The carrying knob of a household window robot is an oval bowl with a bright rim. This part closes it on top and keeps the rim in place. Heights are from the rim's inner ledge, upward positive.

- Rim opening: oval, 105.2 × 61.2 mm with round ends; the ledge is 2.6 mm wide and the rim rises 1.2 mm above it.
- The bowl has two 3.2 mm holes on the long axis, 44 mm either side of the centre. The floor round them is 2 mm thick with its top at −7.6 mm, and is reached from below.
- A motor's terminals stand up to +0.4 mm in the middle.
- Top no higher than +8 mm.
- A hand gripping by the rim may pull with 150 N.
- It is the face that the user sees and touches; no fastener may show.

No fastener may show, so the screws come from below, through the bowl's two holes, into bosses under the cap. The bosses reach down to −7.6 mm and stand on the bowl's floor, while the skirt stands on the ledge and traps the rim.

If the whole 150 N comes through the rim, each screw takes 75 N. A 2.9 × 9.5 mm thread-forming screw has about 5.2 mm of full thread in the boss: 75/(π × 2.9 × 5.2) = 1.6 MPa, which is little for ABS.

It is moulded in ABS with 2 mm walls. The skirt leaves 0.15 mm to the rim all round, an even line to the eye. The top lies at +4.4 mm and its underside at +2.4 mm, 2 mm over the terminals. A 2.8 mm radius softens the edge for the palm. The pilot holes stop 1.6 mm below the face. The gate sits at the skirt's edge, where the rim hides it.

The part in CadQuery (millimetres):

```python
"""Knob cap. Z points up, and the rim's inner ledge lies at Z = 105.6 (CAP_Z)."""

import math
import cadquery as cq

DRAFT = 0.6
WALL = 2
KNOB_STRAIGHT = 44
RIM_TOP_R = 31.2
CAP_Z = 105.6
KNOB_TOP = 110
CAP_SCREW_X = 44
CAP_SEAT_Z = 96
BOSS_D = 6
PILOT_D = 2.3
PILOT_BITE = 4


def lean(height, draft=DRAFT):
    return abs(height) * math.tan(math.radians(draft))


def post(d, root, tip, draft=DRAFT):
    """A round post or core pin along Z, d across at its tip and wider at its root."""
    return cq.Workplane(
        obj=cq.Solid.makeCone(
            d / 2 + lean(tip - root, draft),
            d / 2,
            abs(tip - root),
            cq.Vector(0, 0, root),
            cq.Vector(0, 0, math.copysign(1, tip - root)),
        )
    )


def pilot(mouth, floor, d=PILOT_D):
    """The cored hole for a thread-forming screw, d across where the thread bites."""
    return post(d + 2 * lean(PILOT_BITE) - 2 * lean(floor - mouth), mouth, floor)


def oval(profile):
    """The solid that a profile in the plane XZ sweeps round the knob's oval."""
    section = cq.Workplane(
        cq.Plane(origin=(KNOB_STRAIGHT / 2, 0, 0), xDir=(0, -1, 0), normal=(-1, 0, 0))
    ).placeSketch(profile)
    end = section.revolve(180, (0, 0, 0), (0, 1, 0))
    side = section.extrude(KNOB_STRAIGHT)
    half = end.union(side)
    return half.union(half.rotate((0, 0, 0), (0, 0, 1), 180))


r, seat = RIM_TOP_R - 0.75, CAP_SEAT_Z + WALL
profile = (
    cq.Sketch()
    .polygon([
        (0, KNOB_TOP - WALL),
        (r - WALL - 0.1, KNOB_TOP - WALL),
        (r - WALL, CAP_Z),
        (r, CAP_Z),
        (r - 0.15, KNOB_TOP),
        (0, KNOB_TOP),
        (0, KNOB_TOP - WALL),
    ])
    .vertices(cq.selectors.NearestToPointSelector((r - 0.15, KNOB_TOP, 0)))
    .fillet(2.8)
    .reset()
    .vertices(cq.selectors.NearestToPointSelector((r - WALL - 0.1, KNOB_TOP - WALL, 0)))
    .fillet(0.8)
    .reset()
)

part = oval(profile)
for x in (-CAP_SCREW_X, CAP_SCREW_X):
    part = part.union(post(BOSS_D - 0.2, KNOB_TOP - 1, seat).translate((x, 0, 0)))
    part = part.cut(pilot(seat, KNOB_TOP - 1.6).translate((x, 0, 0)))

result = part
```
